In each arm of a toy quadcopter, one piece must hold a small motor and a rotor shaft exactly 12 mm apart, so that their module 0.3 gears keep 0.1 mm of backlash under 0.7 N of tooth force. Taking the rotor axis as z and the hull's seats as z = 0, it stands on bosses with 1.4 mm screws at (0, ±12.6) and a 1.4 mm locating hole at (12.6, 0); the 8 mm motor stands at (−12, 0), shaft down, its face at z = −1.5, and goes in from above with a 4.1 mm pinion and two 0.8 mm leads down its inboard side. Two flanged bushes, 3 mm across and 2 mm long, carry the shaft with their seats at z = −2.1 and 14.1, and a cover at z = 6.4 leaves a 5.1 mm hole round the shaft; 800,000 a year, working warm and sometimes damp.

Everything here hangs on the 12 mm between two bores, so both belong in one moulding, with the motor's seat and the upper bush's seat cored by the same mould half. I choose PA6: it is tough and springy enough to grip the motor. Damp and warm, it grows by about 1%, so the 12 mm is exact only as moulded: it opens to 12.12 mm, and the backlash to 0.1 + 2 × 0.12 × tan 20° = 0.19 mm. The teeth then still overlap by 0.48 of their 0.6 mm, so they go on driving, with more play.

The motor's sleeve is 7.84 mm inside, 0.16 mm tight on the can, because nylon grows when damp and warm. Three slits turn it into spring fingers. The can spreads the fingers and opens each slit by up to π × 0.16 / 3 = 0.17 mm, so an inboard slit 1.5 mm wide, 0.1 mm less than the two 0.8 mm leads, could leave them loose by 0.07 mm. I therefore make this slit 1.3 mm wide at its foot: with the motor in it is at most 1.47 mm there, and pinches the leads by at least 0.13 mm. A shoulder under the motor sets its height, and its 4.6 mm hole lets the pinion through.

The column is 4.5 mm across at its top and clears the cover's hole. Its bush seats are 2.92 mm, a press fit. A web ties column to sleeve against the tooth force, and three small gussets brace the column's foot.

The 1 mm base has two screw lugs and a 1.2 mm peg.

The model, in FreeCAD:

```python
"""Motor holder."""

import math
import FreeCAD as App
import Part
from FreeCAD import Vector

SEAM = 42
WALL = 0.9
DRAFT = 0.7  # bosses, ribs and walls
CLEAR_D = 1.8
WIRE_PINCH = 0.3  # as moulded; the motor opens the leads' slit by up to 0.17
MODULE = 0.3
PINION_TEETH = 11
GEAR_TEETH = 69
CENTRES = MODULE * (PINION_TEETH + GEAR_TEETH) / 2
MOTOR_D = 8
MOTOR_Z = 40.5
BUSH_D = 3
BUSH_L = 2
BUSH_PRESS = 0.08
COLUMN_D, COLUMN_FOOT, COLUMN_TOP, COLUMN_BORE = 4.5, 39.9, 56.1, 2.3
SLEEVE_D, SLEEVE_TOP, SLEEVE_PRESS, PINION_HOLE_D = 9.6, 47.6, 0.16, 4.6  # as moulded; the seat still grips once the nylon is damp and warm
SLEEVE_SLIT_W = 1
SLEEVE_SLIT_Z = 42.9
CHEEK_L = 1.2
LUG_R = 12.6
LUG_W = 3.4
HOLDER_T = 1
LOCATOR_D = 1.2
LOCATOR_H = 1.6
MOTOR_WIRE_D = 0.8


def boss(d, foot, tip):
    """A drafted boss or core pin, d across at its tip, between two heights."""
    root = d / 2 + abs(tip - foot) * math.tan(math.radians(DRAFT))
    return Part.makeCone(root, d / 2, abs(tip - foot), Vector(0, 0, foot), Vector(0, 0, tip - foot))


def rod(d, z0, z1):
    return Part.makeCylinder(d / 2, abs(z1 - z0), Vector(0, 0, min(z0, z1)))


def funnel(d, mouth, way, deep):
    """The lead-in of a bore that starts at the height mouth and runs up (1) or down (-1); it reaches a little past both."""
    return Part.makeCone(d / 2 + deep + 0.1, d / 2 - 0.1, deep + 0.2, Vector(0, 0, mouth - way * 0.1), Vector(0, 0, way))


def drafted_block(x0, x1, y0, y1, foot, tip):
    """A block with these sizes at its tip, which widens to its foot."""
    more = abs(tip - foot) * math.tan(math.radians(DRAFT))
    wires = []
    for m, z in ((more, foot), (0, tip)):
        points = [Vector(x0 - m, y0 - m, z), Vector(x1 + m, y0 - m, z), Vector(x1 + m, y1 + m, z), Vector(x0 - m, y1 + m, z)]
        wires.append(Part.makePolygon(points + points[:1]))
    return Part.makeLoft(wires, True, True)


def lug_plate():
    """Four round-ended lugs around a square that stands on its corner."""
    w = LUG_W / 2
    inner = CENTRES / 2 - w  # where a lug's side meets the square
    edges = []
    for angle, r in ((0, LUG_R), (90, LUG_R), (180, CENTRES), (270, LUG_R)):
        turn = App.Rotation(Vector(0, 0, 1), angle)
        a, b, c, d, e, f = [turn.multVec(Vector(x, y, 0)) for x, y in (
            (inner, -w), (r, -w), (r + w, 0), (r, w), (inner, w), (w, inner))]
        edges += [Part.LineSegment(a, b).toShape(), Part.Arc(b, c, d).toShape(),
                  Part.LineSegment(d, e).toShape(), Part.LineSegment(e, f).toShape()]
    return Part.Face(Part.Wire(edges)).extrude(Vector(0, 0, HOLDER_T))


HOLDER_SCREWS = [(0, LUG_R), (0, -LUG_R)]


def make_motor_holder():
    """The rotor's axis is z, the underside of the lugs z = 0, and +x points out along the arm."""
    foot, top, seat, sleeve = COLUMN_FOOT - SEAM, COLUMN_TOP - SEAM, MOTOR_Z - SEAM, SLEEVE_TOP - SEAM
    reach, clip = SLEEVE_D / 2 + CHEEK_L, MOTOR_WIRE_D - WIRE_PINCH / 2
    origin, up = Vector(0, 0, 0), Vector(0, 0, 1)
    motor = Vector(-CENTRES, 0, 0)

    holder = lug_plate()
    ends = [e for e in holder.Edges if type(e.Curve) == Part.Circle and e.CenterOfMass.z > HOLDER_T - 0.01]
    holder = holder.makeChamfer(0.3, ends)  # the lugs' ends clear the upper shell

    added = [
        boss(COLUMN_D, 0, top),
        rod(COLUMN_D + 0.2, foot, 0),
        boss(SLEEVE_D, 0, sleeve).translated(motor),
        rod(SLEEVE_D, seat - WALL, 0).translated(motor),
        drafted_block(-reach, 0, -clip - WALL, clip + WALL, 0, sleeve).translated(motor),  # cheeks of the clip for the motor's leads
        drafted_block(-CENTRES, 0, -0.4, 0.4, 0, sleeve - 0.5),  # web that keeps the gear centres
    ]
    profile = [Vector(x, -0.4, z) for x, z in (
        (0, HOLDER_T), (LUG_R - 2.2, HOLDER_T), (COLUMN_D / 2, HOLDER_T + 2.4), (0, HOLDER_T + 2.4), (0, HOLDER_T))]
    gusset = Part.Face(Part.makePolygon(profile)).extrude(Vector(0, 0.8, 0))
    for angle in (-90, 0, 90):  # gussets
        added.append(gusset.rotated(origin, up, angle))
    added.append(rod(LOCATOR_D, -LOCATOR_H, 0).translated(Vector(LUG_R, 0, 0)))
    holder = holder.multiFuse(added).removeSplitter()

    removed = [
        rod(MOTOR_D - SLEEVE_PRESS, seat, sleeve).translated(motor),
        rod(PINION_HOLE_D, seat - WALL, seat).translated(motor),
    ]
    for angle, half in ((60, SLEEVE_SLIT_W / 2), (180, clip), (300, SLEEVE_SLIT_W / 2)):  # three spring fingers; one slit grips the leads
        slit = drafted_block(0, reach + 0.3, -half, half, sleeve, SLEEVE_SLIT_Z - SEAM)
        removed.append(slit.rotated(origin, up, angle).translated(motor))
    removed.append(funnel(MOTOR_D - SLEEVE_PRESS, sleeve, -1, 0.3).translated(motor))
    removed.append(boss(COLUMN_BORE, foot, top))
    for end, way in ((foot, 1), (top, -1)):
        removed.append(rod(BUSH_D - BUSH_PRESS, end, end + way * (BUSH_L + 0.2)))
    for x, y in HOLDER_SCREWS:
        removed.append(rod(CLEAR_D, 0, HOLDER_T).translated(Vector(x, y, 0)))
    for tool in removed:
        holder = holder.cut(tool)
    return holder.removeSplitter()


result = make_motor_holder()
Part.show(result)
```
